- Closes a stator slot toward the rotor, holds two coil bobbins in place and keeps two phases apart. Datum: the motor's axis and the slot's centreline.
- Grooves in the teeth: from 52.7 to 54.4 mm radius, 16.9 mm across, 80 mm long. It slides in from the rear.
- The bobbins' inner faces are at 54.4 mm, measured along their own teeth, which stand 15° to each side of the slot. They go on 15 mm past the iron.
- About 64 mm from the axis, the wires of the two coils come within 0.8 mm of the slot's centreline on one side and 1.1 mm on the other; at 69 mm there is about 2 mm on each side.
- The rotor turns at 51.3 mm radius.
- The coils' end turns go on beyond the iron, and the phases must stay apart there too.
- Up to 155 °C, then set in epoxy. 18,000 needed yearly.

It has two jobs, so it has two walls: a flat strip for the grooves and a fin for the phases. A separate paper divider would be one more loose piece in each slot, and could fold as the strip goes in.

The strip is 16.5 mm wide and 1.5 mm thick, with 0.1 mm of play above and below. Its inner face stays at least 1.4 mm from the rotor. It is 96 mm long, 8 mm past the iron at each end, so the fin also parts the start of the end turns. Those ends are only 14.5 mm wide and find the grooves easily.

Both long edges on the fin's side have a chamfer 0.9 mm wide and 0.3 mm deep, so that the full width passes under the bobbins' rear ends. The bobbins' faces slope, and at the strip's edges they come down to 54.1 mm, while the strip's outer face is at 54.2 mm even at its lowest, so square edges would rub by about 0.1 mm. With the chamfers, the strip at its lowest has at least 0.1 mm free, even when it lies over to one side. Its inner face, which takes the bobbins' push, keeps the full width.

The fin is 16 mm high and reaches 68.8 mm radius, past the tightest place. There it is 1.1 mm thick, which leaves about 0.2 mm to the nearest wire while the strip is centred. The grooves let the strip move 0.2 mm to either side, so the fin can touch that wire. It still parts the phases, but its ends must be free of flash, which would scrape the enamel on the way in.

PPS-GF40 takes the heat. The shape draws from a plain two-plate mould, with 0.5° of draft on the fin and the gate on an end face, outside the iron.

CAD program (OpenSCAD, mm):

```openscad
// Slot wedge. It holds the two coil bobbins of a slot in place, and its fin parts their phases.
//
// Z = 0 is the strip's inner face, 52.8 mm from the motor's axis. Z points away from that axis,
// Y runs along it, and X = 0 is the slot's centreline.

$fn = 96;

EDGE = 0.5;
LEAD_IN = 1;
STACK_L = 80;
WEDGE_W = 16.5;
WEDGE_T = 1.5;
WEDGE_L = 96;
CHAMFER_W = 0.9;  // less than LEAD_IN, so that the narrow ends stay whole
CHAMFER_H = 0.3;
FIN_T = 1;
FIN_H = 16;
MOULD_DRAFT = 0.5;
eps = 0.01;

function lean(length, angle) = length * tan(angle);

module rounded_rectangle(width, length, radius) {
    offset(r = radius)
        square([width - 2 * radius, length - 2 * radius], center = true);
}

module strip() {
    difference() {
        linear_extrude(WEDGE_T) {
            rounded_rectangle(WEDGE_W, STACK_L, LEAD_IN);
            rounded_rectangle(WEDGE_W - 2 * LEAD_IN, WEDGE_L, LEAD_IN);
        }
        for (side = [1, -1]) {  // the long edges pass under the bobbins' sloping faces
            inner = side * (WEDGE_W / 2 - CHAMFER_W);
            outer = side * (WEDGE_W / 2 + CHAMFER_W);
            rotate([90, 0, 0])
                linear_extrude(WEDGE_L, center = true)
                    polygon([
                        [inner, WEDGE_T],
                        [outer, WEDGE_T - 2 * CHAMFER_H],
                        [outer, WEDGE_T + eps],
                        [inner, WEDGE_T + eps]
                    ]);
        }
    }
}

// The fin's cross-section, with a fillet at each side where it meets the strip
module fin_section() {
    fillet_x = FIN_T / 2 + lean(FIN_H - WEDGE_T - EDGE, MOULD_DRAFT) + EDGE / cos(MOULD_DRAFT);
    fillet_z = WEDGE_T + EDGE;
    steps = $fn / 4;
    half = concat(
        [[FIN_T / 2, FIN_H]],
        [for (i = [0 : steps])
            let (a = 180 + MOULD_DRAFT + (90 - MOULD_DRAFT) * i / steps)
            [fillet_x + EDGE * cos(a), fillet_z + EDGE * sin(a)]],
        [[fillet_x, 0]]
    );
    polygon(concat(half, [for (i = [len(half) - 1 : -1 : 0]) [-half[i][0], half[i][1]]]));
}

module fin() {
    top_l = WEDGE_L - 2 * lean(FIN_H, MOULD_DRAFT);
    intersection() {
        rotate([90, 0, 0])
            linear_extrude(WEDGE_L + 2 * eps, center = true)
                fin_section();
        // the ends have draft too
        rotate([90, 0, 90])
            linear_extrude(WEDGE_W / 2, center = true)
                polygon([
                    [-WEDGE_L / 2, 0],
                    [WEDGE_L / 2, 0],
                    [top_l / 2, FIN_H],
                    [-top_l / 2, FIN_H]
                ]);
    }
}

union() {
    strip();
    fin();
}
```
